The tilt linkage beside the column can trap fingers. This is the near half of its guard; the far half meets it edge to edge on the column's middle plane, in front.

Datum: the middle plane, the column's axis, and the height of the tilt axis. Two posts end 69.5 mm from the middle plane, tapped M5, 12 mm in front of the column's axis and 68 and 152 mm up. Inside, bearing housings reach 67 mm from the middle plane and the rod end swings out to 141 mm in front. The cylinder comes in from above; its lower end is about 182 mm up and sweeps out to 167 mm. Leave the top open for it, and the bottom open for the swinging arm. Cover the side and front down to at least 40 mm below the tilt axis.

It must come off for service and bear being leaned on. 20 a year.

The shape wanted is a U round the linkage, but its legs would be 167 mm long on a back of 143 mm. Legs longer than the back run into the punch at the second bend. So each half has one bend, and the two are welded down the middle of the front.

I use 2 mm aluminium 5052. It bends with a 2 mm inside radius, welds well and is light to lift off.

The side lies on the posts, 69.5 mm from the middle plane, and so clears the bearing housings by 2.5 mm. It runs from 4 to 171 mm in front of the column's axis. That puts the inside of the front at 169 mm, just past the cylinder. Metal up to 184 mm there would itself be a finger trap: with the arm swung up, the cylinder's lower end stands back at 151 mm and leaves 18 mm, and as the arm comes down this closes to under 4 mm. So the front's metal ends 158 mm up, which keeps it 25 mm from the cylinder all the way. The cut runs on round the corner, to 30 mm behind the front: a side that went on to the bend would still close from 25 to 16 mm at the cylinder's corner. Behind the cut the side keeps an even 14.5 mm, as the cylinder moves along it and not toward it. The far half's designer is asked for the same cut, 30 mm back and 26 mm down.

A strip of soft neoprene, 40 Shore A, 3 mm thick and 50 mm high, closes the cut up to 184 mm. It is glued round the outside once the halves are welded, with 24 mm of its height on the metal below and 25 mm of its length on each side behind the cut. Its free part gives way to a finger. It mustn't stand higher, because the throttle on the cylinder's front dips to 187 mm above it.

The side reaches from 184 mm up to 70 mm below the tilt axis, and the front wall stops 12 mm higher. The lower corners are cut back. Two 5.5 mm holes take the M5 screws.

The part in FreeCAD (millimetres):

```python
"""Near guard."""

import FreeCAD as App
import Part
from FreeCAD import Vector
import math

CLEAR = {4: 4.5, 5: 5.5, 6: 6.6, 8: 9, 10: 11}
COLUMN_W = 75
HALF = COLUMN_W / 2
FOOT_Z = 62
FOOT_T = 12
GUARD_X = (4, 171)
GUARD_Z = (-70, 184)
POST_L = 32
GUARD_T, GUARD_R = 2, 2
GUARD_HALF = HALF + POST_L + GUARD_T                           # from the middle plane to the outside of the side
GUARD_CORNERS, GUARD_POSTS = ((23, 22), (14, 12)), [(12, 152), (12, FOOT_Z + FOOT_T / 2)]
GUARD_NOTCH = (30, 26)               # back from the front and down from the top, for fingers by the cylinder; a soft rubber strip closes it
Y = Vector(0, 1, 0)


def outline(points):
    """A face through corners (x, y) or (x, y, radius)."""
    corners = [Vector(p[0], p[1], 0) for p in points]
    runs = []
    for i, p in enumerate(points):
        corner = corners[i]
        if len(p) == 2:
            runs.append([corner])
            continue
        r = p[2]
        a = (corners[i - 1] - corner).normalize()
        b = (corners[(i + 1) % len(corners)] - corner).normalize()
        half = a.getAngle(b) / 2
        setback = r / math.tan(half)
        middle = (a + b).normalize() * (r / math.sin(half) - r)
        runs.append([corner + a * setback, corner + middle, corner + b * setback])
    edges = []
    for i, run in enumerate(runs):
        if len(run) == 3:
            edges.append(Part.Arc(*run).toShape())
        edges.append(Part.LineSegment(run[-1], runs[(i + 1) % len(runs)][0]).toShape())
    return Part.Face(Part.Wire(edges))


def make_near_guard():
    """Half of the guard: as one U it is too deep for the brake, so the halves are welded along the end wall."""
    (x0, x1), (z0, z1), (left, right), (back, drop) = GUARD_X, GUARD_Z, GUARD_CORNERS, GUARD_NOTCH
    bend = outline([(x0, -GUARD_HALF), (x1, -GUARD_HALF, GUARD_R + GUARD_T), (x1, 0), (x1 - GUARD_T, 0),
                    (x1 - GUARD_T, GUARD_T - GUARD_HALF, GUARD_R), (x0, GUARD_T - GUARD_HALF)])
    part = bend.translated(Vector(0, 0, z0)).extrude(Vector(0, 0, z1 - z0))
    side = [(x0, z1, 3), (x0, z0 + left[1], 10), (x0 + left[0], z0, 10), (x1 - right[0], z0, 5), (x1 - GUARD_T - GUARD_R - 1, z0 + right[1]), (x1 + 1, z0 + right[1]),
            (x1 + 1, z1 - drop), (x1 - back, z1 - drop, 5), (x1 - back, z1, 3)]
    face = outline(side).rotated(Vector(0, 0, 0), Vector(1, 0, 0), 90).translated(Y)
    part = part.common(face.extrude(Y * -(GUARD_HALF + 2)))
    for x, z in GUARD_POSTS:
        part = part.cut(Part.makeCylinder(CLEAR[5] / 2, GUARD_T, Vector(x, -GUARD_HALF, z), Y))
    return part.removeSplitter()


result = make_near_guard()
Part.show(result)
```
